Two fans must draw out through the front of a chiller for service, with only the front panel removed. Design what carries them; 2,000 a year.

Datum: the plane of the fans' outlet faces, midway between the fans. Each fan is 120 mm square and 38 deep, with a 114 bore and holes on a 105 square for 5 mm self-tapping screws. It weighs 0.33 kg with its guard. The centres lie 60.5 above and below the datum.

The fans blow out through the case's left wall, whose inner face is 8.5 beyond the datum plane; foam will close that gap. Behind the fans is a duct. Its front wall has its outer face 66.5 in front of the datum, with M3 threads 48 inward from the plane, 90 above and below. Posts on the duct guide the fans' frames with 0.3 of play.

Fan leads are tied to a push-in mount, for a 4.8 hole, at the front, 78 above the datum and 22 inward.

All fixing has to be reached from the front, so the plate that holds the fans turns back along the duct's front wall in two ears. I cut it from 1.5 mm 5052 aluminium, with one bend line.

The plate is 130 × 251 mm, with two 115 mm openings that clear the 114 mm bores. Only 6 mm of sheet is left between them, but the fans' frames are screwed across it and stiffen it. Eight 5.5 mm holes pass the fan screws.

Each ear is 40 mm wide and reaches 53 mm inward, past the 38 mm fans to the duct's threads. Its hole is 4 mm for an M3 screw, because the guide posts set the position with 0.3 mm of play and the screws must follow.

The flat outer face gives the foam seal a seat. The upper ear also has the 4.8 mm hole for the tie mount, so the leads come out with the fans.

The part in build123d (millimetres):

```python
"""Fan tray. With the front panel off and the screws of its two ears out, it draws forward with both fans.
The part's origin is the brief's datum; its z points out through the case's left wall, x to the back and y down.
Places are first worked out in the case's axes: x to the right, y to the back and z up."""

from build123d import *

UP, DOWN, LEFT, RIGHT, FRONT, BACK = (0, 0, 1), (0, 0, -1), (-1, 0, 0), (1, 0, 0), (0, -1, 0), (0, 1, 0)
ON = (Align.CENTER, Align.CENTER, Align.MIN)
BOTH = (-1, 1)
T, BEND_R = 1.5, 1.5
M3_CLEAR = 3.4
M5_CLEAR = 5.5
STANDOFF_H = 8
HALF_W = 98
DEPTH = 254
BOTTOM = 4
BASE_Z = BOTTOM + T
REAR_ROW = 243
UNDER_ROW = 89
PCB = 1.6
FAN_Y, MID_Z, FAN_PITCH, FAN_OPENING = 92, 156, 121, 115
FAN_T = 38
FAN_HOLES = 105
FAN_PLAY = 0.3
PLENUM = 17
EAR_W = 40
EAR_L = 53
EAR_Z = 90
FILTER_T = 8
MODULE_T = 4
MODULE_PITCH = 47
MODULE_ROWS = 5
SINK_L = 120
SINK_H = 248
SINK_T = 7.5
FIN_H = 47
FIN_L = SINK_L
PLATE_T = 12
SENSOR_X = -42
SINK_END = -SINK_L / 2
WEB_X = SINK_END - PLENUM
SINK_FACE = PLATE_T / 2 + MODULE_T
CORE_X, CORE_Z = HALF_W - FILTER_T - T - FIN_L / 2, MID_Z + 6  # the heat sinks' middle lies 6 above the fans'
SHROUD_HALF = SINK_FACE + SINK_T + FIN_H + 0.5
FOOT_W = 70
MODULE_ZS = [(k - (MODULE_ROWS - 1) / 2) * MODULE_PITCH for k in range(MODULE_ROWS)]
BOLT_ZS = [(k - MODULE_ROWS / 2) * MODULE_PITCH for k in range(MODULE_ROWS + 1)]
BOARD_HOLES = (100, 70)
BOARD_X = 22
CONTROL_Z = 232
POWER_Z = 135
POWER_PLUGS = {"48V": (48, -2), "modules": (-34, -33), "control": (-20, 34)}
MAIN_HOLES = (28, 110)
AUX_HOLES = (36, 70)
PARTITION_X = 30
PARTITION_Y = 160
TRAY_SCREW_Z = 280.5
TRAY_PLAY = 0.15
MOUNT_HOLE = 4.8
CLIP_T = 0.75


def at(point, z_dir=UP, x_dir=None):
    return Plane(origin=point, x_dir=x_dir or (BACK if z_dir[0] else RIGHT), z_dir=z_dir).location


def corners(w, h):
    return [Pos(a * w / 2, b * h / 2) for a in BOTH for b in BOTH]


def behind(places, depth):
    """The same axes seen from the far side, depth further in."""
    return [p * Pos(0, 0, -depth) * Rot(180, 0, 0) for p in places]


def within(frame, places):
    return [frame.inverse() * p for p in places]


CORE = Pos(CORE_X, FAN_Y, CORE_Z)
SINKS = [CORE * at((0, s * SINK_FACE, 0), (0, s, 0)) for s in BOTH]
FAN_X = CORE_X + WEB_X - T
FANS = [at((FAN_X, FAN_Y, MID_Z + s * FAN_PITCH / 2), LEFT) for s in BOTH]
FAN_TRAY = at((FAN_X - FAN_T, FAN_Y, MID_Z), LEFT)
CONTROL, POWER = (at((BOARD_X, FAN_Y - SHROUD_HALF - STANDOFF_H, z), FRONT) for z in (CONTROL_Z, POWER_Z))
MAIN = at((64, DEPTH - T, 255), FRONT)
AUX = at((PARTITION_X + T, 206, 146), RIGHT, DOWN)
SENSOR_SEATS = [CORE * Pos(SENSOR_X, s * (SINK_FACE + SINK_T / 2), SINK_H / 2) for s in BOTH]
FRONT_WALL = FAN_Y - SHROUD_HALF - T
REAR_WALL = FAN_Y + SHROUD_HALF + T
LANES = [CORE_Z + z for z in BOLT_ZS]
PUMP_LANE = -28
SENSOR_LANE = -13
POWER_LANE = 82
EARTH_LANE = 79
PUSHED = {"Shroud": {"modules": at((BOARD_X + POWER_PLUGS["modules"][0], FRONT_WALL, LANES[0]), FRONT, UP),
                     **{f"48V {k}": at((POWER_LANE, FRONT_WALL, z), FRONT, DOWN) for k, z in ((2, LANES[4]), (3, LANES[3]))},
                     **{f"pump {k}": at((PUMP_LANE, REAR_WALL, z), BACK, UP) for k, z in ((1, LANES[1]), (2, LANES[3]))},
                     "sensors 1": at((44, REAR_WALL, LANES[0]), BACK, LEFT),
                     **{f"sensors {k}": at((x, REAR_WALL, z), BACK, UP) for k, x, z in ((2, 0, LANES[1]), (3, 0, LANES[3]), (4, SENSOR_LANE + 5, LANES[4]))},
                     **{f"earth {k}": at((EARTH_LANE, REAR_WALL, z), BACK, UP) for k, z in ((1, LANES[0]), (2, LANES[1]))}},
          "Partition": {f"auxiliary {k}": at((PARTITION_X + T, PARTITION_Y + 8, z), RIGHT, UP) for k, z in ((1, 200), (2, 270))},
          "Fan tray": {"fans": at((-66, FRONT_WALL - T, 234), FRONT)}}
SINK_EDGE_HOLES = [at((FIN_L / 2, z, SINK_T / 2), RIGHT) for z in MODULE_ZS[::2]] + [at((SINK_END, CORE_Z - MID_Z, SINK_T / 2), LEFT)] + [
    at((SENSOR_X, s * SINK_H / 2, SINK_T / 2), (0, s, 0)) for s in BOTH]
LEAD_CLIP, CORE_POST = (s * SINK_EDGE_HOLES[3] for s in SINKS)
PAN = {"cover": [at((s * UNDER_ROW, y, BOTTOM), DOWN) for s in BOTH for y in (8, 51, 146, 216)],
       "shroud": [at((CORE_X + WEB_X - 11, FAN_Y + s * (FOOT_W / 2 - 8), BASE_Z), DOWN) for s in BOTH],
       "inlet plate": [at((CORE_X + FIN_L / 2 - 10, FAN_Y + s * (FOOT_W / 2 - 8), BASE_Z), DOWN) for s in BOTH],
       "rear": [at((s * 40, REAR_ROW, BASE_Z), DOWN) for s in BOTH],
       "boards": [b * Pos(0, 0, PCB) * p for b in (CONTROL, POWER) for p in corners(*BOARD_HOLES)],
       "fan tray": [FAN_TRAY * at((-SHROUD_HALF - 2 * T, s * EAR_Z, 5 - EAR_L), LEFT) for s in BOTH],
       "partition": [at((PARTITION_X - 9, DEPTH, z), BACK) for z in (90, 200, 310)],
       "main supply": behind([MAIN * p for p in corners(*MAIN_HOLES)], T),
       "auxiliary supply": behind([AUX * p for p in corners(*AUX_HOLES)], T),
       "sensors": [p * Pos(0, 0, 1) for p in SENSOR_SEATS],
       "lead clip": [LEAD_CLIP * Pos(0, 0, 2 * CLIP_T)],
       "wire tray": [at((x, FAN_Y + s * (SHROUD_HALF + 2 * T + TRAY_PLAY), TRAY_SCREW_Z), (0, s, 0)) for x, s in ((-39, -1), (64, -1), (-39, 1))]}
FAN_SEATS = [f * Pos(0, 0, FAN_T + T) * p for f in FANS for p in corners(FAN_HOLES, FAN_HOLES)]


def flange(edge, out, toward, width, leg, angle=90):
    """A bend and its straight leg. edge: the middle of the sheet's edge, on the inside of the bend."""
    plane = Plane(origin=Vector(edge) + Vector(toward) * BEND_R, x_dir=-Vector(toward), z_dir=Vector(out).cross(Vector(toward)))
    with BuildPart() as part:
        with BuildSketch(Plane.XZ), Locations((BEND_R + T / 2, 0)):
            Rectangle(T, width)
        revolve(axis=Axis.Z, revolution_arc=angle)
        with Locations(Rot(0, 0, angle) * Pos(BEND_R + T / 2, leg / 2)):
            Box(T, leg, width)
    return plane.location * part.part


with BuildPart() as part:
    Box(2 * SHROUD_HALF, 2 * SHROUD_HALF + FAN_PITCH, T, align=ON)
    for s in BOTH:
        add(flange((-SHROUD_HALF, s * EAR_Z, 0), LEFT, DOWN, EAR_W, EAR_L - BEND_R))
    with GridLocations(0, FAN_PITCH, 1, 2):
        Hole(FAN_OPENING / 2)
    for places, d in ((FAN_SEATS, M5_CLEAR), (PAN["fan tray"], M3_CLEAR + 2 * FAN_PLAY), (PUSHED["Fan tray"].values(), MOUNT_HOLE)):
        with Locations(*within(FAN_TRAY, places)):
            Hole(d / 2, T)

result = part.part
```
